The body of a robot's forearm hinges on the elbow axis, the datum here, and holds a roll shaft that crosses 115 mm above it. The hinge uses two tapered bearings, 55 × 17 mm, in a fork 78 mm wide. A forearm tube fits 218 mm ahead: 140 mm spigot, eight M6 on 165 mm. The shaft's rear bearing pair is 90 mm across, from 30 to 66 mm behind, under a 115 mm retainer. Next comes a gear 132 mm across with a 44 mm pinion 84 mm above it, in grease. A gear cover closes the rear at 104 mm with six M8. Through it a rod pulls 15 kN at a pin 200 mm behind the elbow, up to 60° off square. A buffer hangs 190 mm ahead, and a sheet cover 196 mm wide screws to the sides. Make 25 a year.

Barrel, gear case, hinge lug and cover bosses make one hollow shape, and a sand casting in A356 gives it in one piece. One core forms barrel and gear room, and a second the lug's bore. Faces and seats carry about 3 mm of stock, and walls have 1.5° of draft.

The worst section is just behind the lug, 122 mm outside and 90 inside. There the rod gives 7.5 kN × 0.16 m + 13 kN × 0.115 m = 2.7 kNm, or 21 MPa, and 24 with the direct pull. Further forward the barrel wall thins to 8 mm.

The lug is 72 mm wide, 3 mm clear of the fork each side. The gear room is 70 mm in radius, 4 more than the gear, so a rough cast wall can stay.

Bearing seats are bored under size, as aluminium grows away from steel when warm. The rear seat ends 0.1 mm short of the pair, so the retainer clamps the rings alone.

The part in build123d (millimetres):

```python
"""Elbow housing."""

import functools
import math
from collections import namedtuple
from build123d import *

Hole = namedtuple("Hole", "kind places d depth pitch", defaults=(None,))  # kind: drill, blind drill, tap, tap through, pocket, bore (a fit, with a lead-in), ream, blind ream
Gear = namedtuple("Gear", "module teeth start end backlash", defaults=(0.1,))
PITCH = {3: 0.5, 4: 0.7, 5: 0.8, 6: 1, 8: 1.25, 10: 1.5, 12: 1.75, 16: 2, 20: 2.5}
CLEAR = {3: 3.4, 4: 4.5, 5: 5.5, 6: 6.6, 8: 9, 10: 11, 12: 13.5, 16: 17.5, 20: 22}
WAYS = {"+X": (1, 0, 0), "-X": (-1, 0, 0), "+Y": (0, 1, 0), "-Y": (0, -1, 0), "+Z": (0, 0, 1), "-Z": (0, 0, -1)}
LEAD = 0.5  # lead-in chamfer of bores, spigots and shaft ends
BITE = 0.03
WARM_NIP = 0.025  # off an aluminium bore round a preloaded bearing, so that it is still tight when 25 K warmer
DRAFT, STOCK, PRINT = 1.5, 3, 35  # of the sand castings: draft, machining stock, length of core prints
CENTRE = [(0, 0)]


def sin(degrees):
    return math.sin(math.radians(degrees))


def cos(degrees):
    return math.cos(math.radians(degrees))


def tan(degrees):
    return math.tan(math.radians(degrees))


def polar(r, angle, about=(0, 0)):
    return about[0] + r * cos(angle), about[1] + r * sin(angle)


def circle_of(count, d, first=0, about=(0, 0)):
    return [polar(d / 2, first + 360 * k / count, about) for k in range(count)]


def corners(x, y, about=(0, 0)):
    return [(about[0] + i * x, about[1] + j * y) for i, j in ((-1, -1), (1, -1), (1, 1), (-1, 1))]


def window(length, width, about=(0, 0), r=0):
    return [(x, y, r) for x, y in corners(length / 2, width / 2, about)]


def on(way, level, points=CENTRE):
    """Planes that face that way, at that level of the axis; the points are on the other two axes, in the order x, y, z."""
    k = "XYZ".index(way[1])
    return [Plane((*p[:k], level, *p[k:]), x_dir=(0, 1, 0) if k == 0 else (1, 0, 0), z_dir=WAYS[way]) for p in points]


def tooling(way, level, points, depth):
    return Hole("drill", on(way, level, points), CLEAR[6], depth)  # for the screws that hold a large piece on the machine's table


def zero_mark(*places, depth=5):
    """Each axis has two such holes, which lie in one plane at its zero: pins in them master it after a motor or a belt is changed."""
    return Hole("blind ream", places, 4, depth)


def buffer_hole(buffer, *places):
    d, length = STUDS[buffer[0]]
    return Hole("tap", places, d, length + math.ceil(1.5 * PITCH[d]))


ARM_LENGTH, CRANK_LENGTH = 600, 200
ROLL_Z = 115
B_7011 = (55, 90, 18)
B_32006 = (30, 55, 17)
ARM_BUFFER = (50, 30)
STUDS = {40: (8, 10), 50: (8, 10), 70: (10, 15)}  # of a buffer so far across: thread and length
PLUG_D = 8
PLUG_PITCH = 1
FOLD_BUFFER_AT = (-190, 22)
LUG_Y = 36
LUG_BORE = 47
CUP_Y = LUG_Y - B_32006[2]
AXIS = [(0, ROLL_Z)]
HOUSING_FRONT, HOUSING_BACK, HOUSING_WALL, HOUSING_Y = -218, 104, 8, 98
FRONT_WALL = [(-HOUSING_Y + 2, 40, 8), (0, 22, 90), (HOUSING_Y - 2, 40, 8), (HOUSING_Y - 2, 241, 6), (0, 243.5), (-HOUSING_Y + 2, 241, 6)]
BARREL = [(90, HOUSING_FRONT + 5), (90, -196), (83, -190), (83, -105), (61, -58), (61, 38), (68, 52), (68, 64)]  # radius, x
BARREL_ROOM = [(66, -200), (74, -190), (74, -108), (53, -62), (53, 8), (41, 20)]
CASE_FRONT, GEAR_FLOOR, GEAR_ROOM_R, PINION_ROOM_R = 62, 72, 70, 27
GEAR_CASE = [(0, 35.5), (50, 37, 12), (84, 71, 12), (84, 165, 12), (50, 234, 12), (0, 235.5), (-50, 234, 12), (-84, 165, 12), (-84, 71, 12),
             (-50, 37, 12)]
GEAR_COVER_SCREWS, GEAR_COVER_DOWELS = [(s * y, z) for y, z in ((61, 62), (68, 166), (41, 224)) for s in (1, -1)], [(52, 195), (-52, 195)]
LUG_R, LUG_BOSS_D = 40, 68
FOLD_PAD = window(ARM_BUFFER[0] + 2, 24, (FOLD_BUFFER_AT[0] + 2, FOLD_BUFFER_AT[1] - STOCK + 12), 4)
COVER_SCREWS, COVER_BOSS_D = [(-205, 79), (-15, 81)], 18
TUBE_FLANGE_D = 178
TUBE_SPIGOT_D = 140
TUBE_SCREWS = circle_of(8, 165, 22.5)
RETAINER_T = 6
RETAINER_D = 115
RETAINER_SCREWS = circle_of(6, 103)
RETAINER_GAP = 0.1
REAR_BEARING_END = GEAR_FLOOR - RETAINER_T
REAR_BEARING_X, RETAINER_FLOOR = REAR_BEARING_END - 2 * B_7011[2], REAR_BEARING_END - RETAINER_GAP
HOUSING_HOLES = [
    Hole("bore", on("-X", HOUSING_FRONT, AXIS), TUBE_SPIGOT_D, 7),
    Hole("tap", on("-X", HOUSING_FRONT, [(y, ROLL_Z + z) for y, z in TUBE_SCREWS]), 6, 13),
    Hole("pocket", on("+X", GEAR_FLOOR, AXIS), RETAINER_D + 1, GEAR_FLOOR - RETAINER_FLOOR),
    Hole("bore", on("+X", RETAINER_FLOOR, AXIS), B_7011[1] - WARM_NIP, RETAINER_FLOOR - REAR_BEARING_X),
    Hole("tap", on("+X", RETAINER_FLOOR, [(y, ROLL_Z + z) for y, z in RETAINER_SCREWS]), 5, 12),
    Hole("tap", on("+X", HOUSING_BACK, GEAR_COVER_SCREWS), 8, 20),
    Hole("blind ream", on("+X", HOUSING_BACK, GEAR_COVER_DOWELS), 6 - BITE, 14),
    Hole("pocket", on("+Y", CUP_Y), LUG_BORE, 2 * CUP_Y),
    Hole("bore", on("+Y", LUG_Y) + on("-Y", -LUG_Y), B_32006[1] - BITE, B_32006[2]),
    buffer_hole(ARM_BUFFER, *on("-Z", FOLD_BUFFER_AT[1], [(FOLD_BUFFER_AT[0], 0)])),
    zero_mark(*on("+X", LUG_R, [(24, 0)])),
]
COVER_HOLES = Hole("tap", on("-Y", -HOUSING_Y, COVER_SCREWS) + on("+Y", HOUSING_Y, COVER_SCREWS), 5, 11)
HOUSING_TOOLING = [tooling("-X", HOUSING_FRONT, [(s * y, z) for y, z in ((80, 225), (84, 50)) for s in (1, -1)], 20),
                   tooling("+Y", LUG_Y, [(-29, 36), (29, 36)], 2 * LUG_Y)]
GEAR_PLUG = Hole("tap through", on("-Y", -84, [(88, ROLL_Z)]), PLUG_D, 84 - GEAR_ROOM_R + 1, PLUG_PITCH)
ROLL_BACKLASH = 0.02
WHEEL_4 = Gear(2, 64, GEAR_FLOOR + 4, GEAR_FLOOR + 24, ROLL_BACKLASH)
PINION_4 = Gear(2, 20, WHEEL_4.start, WHEEL_4.end + 2, ROLL_BACKLASH)
PINION_4_AT = (0, ROLL_Z + WHEEL_4.module * (WHEEL_4.teeth + PINION_4.teeth) / 2)


def outline(points):
    """A face from corners (x, y) or (x, y, radius); a tuple (x, y, d) is a circle."""
    if isinstance(points, tuple):
        return Face(Wire(Edge.make_circle(points[2] / 2, Plane(points[:2]))))
    spots, turns = [Vector(p[0], p[1]) for p in points], []
    for k, (p, spot) in enumerate(zip(points, spots)):
        back, ahead = (spots[k - 1] - spot).normalized(), (spots[(k + 1) % len(spots)] - spot).normalized()
        r, half = (p[2] if len(p) > 2 else 0), back.get_angle(ahead) / 2
        turns.append((spot + back * (r / tan(half)), spot + (back + ahead).normalized() * (r / sin(half) - r),
                      spot + ahead * (r / tan(half))) if r else (spot,))
    edges = []
    for turn, following in zip(turns, turns[1:] + turns[:1]):
        if len(turn) == 3:
            edges.append(Edge.make_three_point_arc(*turn))
        if (following[0] - turn[-1]).length > 1e-6:
            edges.append(Edge.make_line(turn[-1], following[0]))
    face = Face(Wire(edges))
    return face if face.normal_at().Z > 0 else Face(Wire([e.reversed() for e in edges[::-1]]))


def wrapped(*wheels):
    """The outline of a band that runs counter-clockwise round wheels (x, r) or (x, r, y); one with a negative radius presses on its back."""
    centres, radii = [(x, *(y or [0])) for x, _, *y in wheels], [wheel[1] for wheel in wheels]
    normals = [math.degrees(math.atan2(b[1] - a[1], b[0] - a[0]) - math.acos((p - q) / math.dist(a, b)))
               for a, b, p, q in zip(centres, centres[1:] + centres[:1], radii, radii[1:] + radii[:1])]
    arcs = [[polar(r, first + k * ((last - first) % math.copysign(360, r)) / 2, centre) for k in range(3)]
            for centre, r, first, last in zip(centres, radii, normals[-1:] + normals, normals)]
    return Face(Wire([edge for arc, following in zip(arcs, arcs[1:] + arcs[:1])
                      for edge in (Edge.make_three_point_arc(*arc), Edge.make_line(arc[2], following[0]))]))


def as_face(shape):
    return shape if isinstance(shape, Face) else outline(shape)


def prism(axis, shape, start, end, mode=Mode.ADD):
    """An outline on the other two axes, extruded along this one."""
    plane = {"X": Plane.YZ.offset(start), "Y": Plane.XZ.offset(-start), "Z": Plane.XY.offset(start)}[axis]
    extrude(plane * as_face(shape), end - start, dir=WAYS["+" + axis], mode=mode)


def drafted(shape, half, edge=0, taper=DRAFT):
    """A casting's body: an outline in x and z, drawn both ways from the parting at y = 0, with rounded edges."""
    with BuildPart() as body:
        extrude(as_face(shape), half, taper=taper)
        if edge:
            fillet(body.faces().sort_by(Axis.Z)[-1].edges(), edge)
        mirror(about=Plane.XY)
    return Plane.XZ * body.part


def revolved(profile):
    return Solid.revolve(Face(Wire.make_polygon([(r, 0, z) for r, z in profile])), 360, Axis.Z)


def spun(profile, places=(Plane.XY,), mode=Mode.ADD):
    """A closed profile of (radius, z), revolved about each plane's normal."""
    add([p * revolved(profile) for p in places], mode=mode)


def disc(d, start, end, places=(Plane.XY,), mode=Mode.ADD, inside=0, end_d=None):
    spun([(inside / 2, start), (d / 2, start), ((end_d or d) / 2, end), (inside / 2, end)], places, mode)


def pitch_of(hole):
    return hole.pitch or PITCH[hole.d]


def tap_drill_depth(hole):
    return hole.depth + 2 * pitch_of(hole)


def cut(*holes):
    for hole in holes:
        kind, places, r, depth = hole.kind, hole.places, hole.d / 2, hole.depth
        if kind == "tap":
            core, floor = r - pitch_of(hole) / 2, tap_drill_depth(hole)
            wall = [(r, 0), (r, -depth), (core, -depth), (core, -floor), (0, -floor - core * tan(20))]
        elif kind.startswith("blind"):
            wall = [(r, 0), (r, -depth), (0, -depth - r * tan(20 if kind == "blind ream" else 31))]
        elif kind == "bore":
            wall = [(r + LEAD, 0), (r, -LEAD), (r, -depth), (0, -depth)]
        else:
            wall = [(r, 0), (r, -depth), (0, -depth)]
        spun([(0, 0), *wall], places, Mode.SUBTRACT)


def boss(d, root, tip, places, mode=Mode.ADD):
    """A cast boss, d across at its tip."""
    disc(d + 2 * abs(tip - root) * tan(2 * DRAFT), root, tip, places, mode, end_d=d)


def wall_across(shape, start, end, half):
    """A cast wall square to x, which thins away from the parting; start and end hold at its outer edge."""
    lean = half * tan(DRAFT)
    with BuildPart() as wall:
        prism("X", shape, start - 9, end + 9)
        prism("Z", [(start - lean, 0), (start + lean, -2 * half), (end - lean, -2 * half), (end + lean, 0), (end - lean, 2 * half),
                    (start + lean, 2 * half)], -CRANK_LENGTH, 2 * CRANK_LENGTH, Mode.INTERSECT)
    return wall.part


@functools.cache
def housing_outside():
    with BuildPart() as outside:
        add(wall_across(FRONT_WALL, HOUSING_FRONT + 3.5, HOUSING_FRONT + 3 + HOUSING_WALL, HOUSING_Y))
        add(wall_across((*AXIS[0], TUBE_FLANGE_D), HOUSING_FRONT - 1.5, HOUSING_FRONT + 5, TUBE_FLANGE_D / 2))
        spun([(0, BARREL[0][1]), *BARREL, (0, BARREL[-1][1])], on("+X", 0, AXIS))
        add(wall_across(GEAR_CASE, CASE_FRONT + 2, HOUSING_BACK + 1.8, GEAR_CASE[2][0]))
        add(drafted([(-LUG_R, -LUG_R, LUG_R), (LUG_R, -LUG_R, LUG_R), (LUG_R, 75), (-LUG_R, 75)], LUG_Y - STOCK, 3))
        add(drafted(FOLD_PAD, ARM_BUFFER[0] / 2 + 2, 2))
        for way in ("+Y", "-Y"):
            boss(LUG_BOSS_D, LUG_Y - 2 * STOCK, LUG_Y + STOCK, on(way, 0))
            disc(COVER_BOSS_D + 4, 40, HOUSING_Y, on(way, 0, COVER_SCREWS), end_d=COVER_BOSS_D)
    return outside.part


@functools.cache
def housing_room():
    """The core of the barrel and the gear room, with its prints."""
    front, r = HOUSING_FRONT - PRINT, BARREL_ROOM[0][0]
    gears = Pos(*AXIS[0]) * Rot(0, 0, 90) * wrapped((0, GEAR_ROOM_R), (PINION_4_AT[1] - ROLL_Z, PINION_ROOM_R))
    with BuildPart() as core:
        spun([(0, front - 8), (r, front), *BARREL_ROOM, (BARREL_ROOM[-1][0], GEAR_FLOOR + 2), (0, GEAR_FLOOR + 2)], on("+X", 0, AXIS))
        add(wall_across(gears, GEAR_FLOOR - 9, HOUSING_BACK + PRINT,
                        GEAR_ROOM_R) & Pos(GEAR_FLOOR, 0, 0) * Box(CRANK_LENGTH, ARM_LENGTH, ARM_LENGTH,
                                                                   align=(Align.MIN, Align.CENTER, Align.CENTER), mode=Mode.PRIVATE))
    return core.part


def lug_core():
    """The core under the elbow's bore."""
    end, r = LUG_Y + STOCK, LUG_BORE / 2 - STOCK
    return on("+Y", 0)[0] * revolved([(0, -end - 20), (r - 3, -end - 20), (r - 1, -end), (r, 0), (r - 1, end), (r - 3, end + 20), (0, end + 20)])


with BuildPart() as housing:
    add(housing_outside())
    add([housing_room(), lug_core()], mode=Mode.SUBTRACT)
    split(bisect_by=Plane.YZ.offset(HOUSING_FRONT))
    split(bisect_by=Plane.YZ.offset(HOUSING_BACK), keep=Keep.BOTTOM)
    for way in ("+Y", "-Y"):
        disc(LUG_BOSS_D + 6, LUG_Y, LUG_Y + 2 * STOCK, on(way, 0), Mode.SUBTRACT)
    prism("Z", window(80, 80, (FOLD_BUFFER_AT[0], 0)), 0, FOLD_BUFFER_AT[1], Mode.SUBTRACT)
    cut(*HOUSING_HOLES, *HOUSING_TOOLING, COVER_HOLES, GEAR_PLUG)

result = housing.part
```
